Grippers are bolted to this piece, and rental customers change them often. It joins a robot's last reducer to any tool made for ISO 9409-1-40-4-M6.

Measure from the reducer's output face. The tool face is 18 mm in front of it. The output is Ø47, with eight M3 on Ø40, the first at 22.5°, and a hole for a 4 mm pin 20 mm out at 180°. The standard sets the tool side: Ø50 h8, a Ø25 H7 recess 6 mm deep, four M6 on Ø40 at 45°, and a 6 mm H7 hole 20 mm out at 0°.

The reducer's standing case begins 3.5 mm behind the output face. The wrist round it has a Ø69 opening that ends 10 mm in front of that face. Its rim has a 5 mm wide notch at 0°, with its floor 7 mm in front of the output face. The axis is at zero when a 5 mm key drops into that notch and into one in this piece.

The load is 6 kg, with up to 18 Nm of torque. Expect dust and knocks. 300 a year.

Threads that are used every few weeks ask for steel, so this is C45. Nearly every surface is round, so it is turned in two chuckings; the holes follow on the mill.

Reducer screws and tool threads share the 40 mm circle. They are 22.5° apart, which is 7.8 mm between centres. A 6 mm counterbore beside an M6 thread then leaves 1.8 mm of metal. The M3 heads are sunk 8 mm, below the tool face, and clamp 10 mm of steel. At 18 Nm each of the eight carries 18 / 0.02 / 8 = 113 N.

Behind the 50 mm boss a 67 mm disc fills the wrist's opening with 1 mm to spare all round, which keeps coarse dirt off the reducer. Its back reaches 2 mm over the output to centre on it, 1.5 mm short of the standing case. A 16 mm hole through the middle saves weight.

The part in CadQuery (millimetres):

```python
"""Tool flange. ISO 9409-1-40-4-M6. z = 0 lies on the output of the robot's last reducer; the tool's side looks toward -z."""

import math
import cadquery as cq

HAND = 102
LEAD_IN = 1
PITCH = {3: 0.5, 4: 0.7, 5: 0.8, 6: 1, 8: 1.25, 10: 1.5, 12: 1.75, 16: 2}
TAP_DRILL = {3: 2.5, 4: 3.3, 5: 4.2, 6: 5, 8: 6.8, 10: 8.5, 12: 10.2, 16: 14}
CLEARANCE = {3: 3.4, 4: 4.5, 5: 5.5, 6: 6.6, 8: 9, 16: 18}
COUNTERBORE = {3: 6, 4: 8, 8: 16}
DRILL_POINT = 140
NOTCH_WIDTH, NOTCH_LENGTH = 5, 10  # each axis is at zero when a 5 mm key drops into its two notches
NOTCH_DEPTH = 5

OUTPUT_D, OUTPUT_CIRCLE, OUTPUT_SCREW, OUTPUT_GRIP = 47, 40, 3, 10
OUTPUT_DOWEL = (-20, 0)
WAVE_DOWEL_D = 4
DIAMOND_SHANK = 5.3
WAVE_PILOT = 2
TURN_Z = -84
FLANGE_BORE, FLANGE_PIN_D, FLANGE_PIN_DEPTH = 16, 6, 7
FLANGE_DISC_D, FLANGE_BOSS_D = 67, 50
FLANGE_RECESS, FLANGE_CIRCLE, FLANGE_PIN = (25, 6), 40, (20, 0)  # ISO 9409-1-40-4-M6, its face
FLANGE_SCREW, FLANGE_SCREW_DEPTH = 6, 8


def turned(points):
    """A solid of revolution about z, from (radius, height) corners."""
    return cq.Workplane("XZ").polyline(points).close().revolve(360, (0, 0, 0), (0, 1, 0))


def each(solid, places):
    return places.eachpoint(lambda spot: solid.val().moved(spot), True)


def tapped(d, length, places):
    """Blind tapped holes under a face, with the tap drill's end."""
    r, core = d / 2, TAP_DRILL[d] / 2
    thread_depth = length + 2 * PITCH[d]
    drill_depth = thread_depth + 2 * PITCH[d]
    tip = drill_depth + core / math.tan(math.radians(DRILL_POINT / 2))
    blind = [(0, 0), (r, 0), (r, -thread_depth), (core, -thread_depth), (core, -drill_depth), (0, -tip)]
    return each(turned(blind), places)


def dowel_holes(d, depth, places):
    """Reamed, with room for the reamer's lead."""
    r, drilled = d / 2, (d - 0.2) / 2
    return each(turned([(0, 0), (r, 0), (r, -depth), (drilled, -depth), (drilled, -depth - 1), (0, -depth - 1 - d / 6)]), places)


face, rim, boss_r = -HAND - TURN_Z, FLANGE_DISC_D / 2, FLANGE_BOSS_D / 2
step = face + FLANGE_RECESS[1]
bore_r, recess_r, output_r = FLANGE_BORE / 2, FLANGE_RECESS[0] / 2, OUTPUT_D / 2
flange_face = cq.Workplane(cq.Plane(origin=(0, 0, face), xDir=(1, 0, 0), normal=(0, 0, -1)))

flange = turned([
    (bore_r, step), (recess_r, step), (recess_r, face + 0.5), (recess_r + 0.5, face),
    (boss_r - 0.5, face), (boss_r, face + 0.5), (boss_r, step),
    (rim - LEAD_IN, step), (rim, step + LEAD_IN), (rim, WAVE_PILOT),
    (output_r + 0.5, WAVE_PILOT), (output_r, WAVE_PILOT - 0.5), (output_r, 0), (bore_r, 0),
])

# the tool's screws and pin
flange = flange.cut(tapped(FLANGE_SCREW, FLANGE_SCREW_DEPTH, flange_face.polarArray(FLANGE_CIRCLE / 2, 45, 360, 4)))
flange = flange.cut(dowel_holes(FLANGE_PIN_D, FLANGE_PIN_DEPTH, flange_face.pushPoints([FLANGE_PIN])))

# the reducer's screws and dowel
flange = (
    flange.copyWorkplane(flange_face)
    .polarArray(OUTPUT_CIRCLE / 2, 22.5, 360, 8)
    .cboreHole(CLEARANCE[OUTPUT_SCREW], COUNTERBORE[OUTPUT_SCREW], -face - OUTPUT_GRIP)
)
flange = flange.cut(dowel_holes(WAVE_DOWEL_D, DIAMOND_SHANK, cq.Workplane("XY").pushPoints([OUTPUT_DOWEL])))

# half of the axis's zero mark
notch_length = NOTCH_LENGTH + NOTCH_WIDTH
notch = (
    cq.Workplane("XY", origin=(boss_r + 2 + notch_length / 2, 0, step))
    .slot2D(notch_length, NOTCH_WIDTH)
    .extrude(NOTCH_DEPTH)
)
flange = flange.cut(notch)

result = flange
```
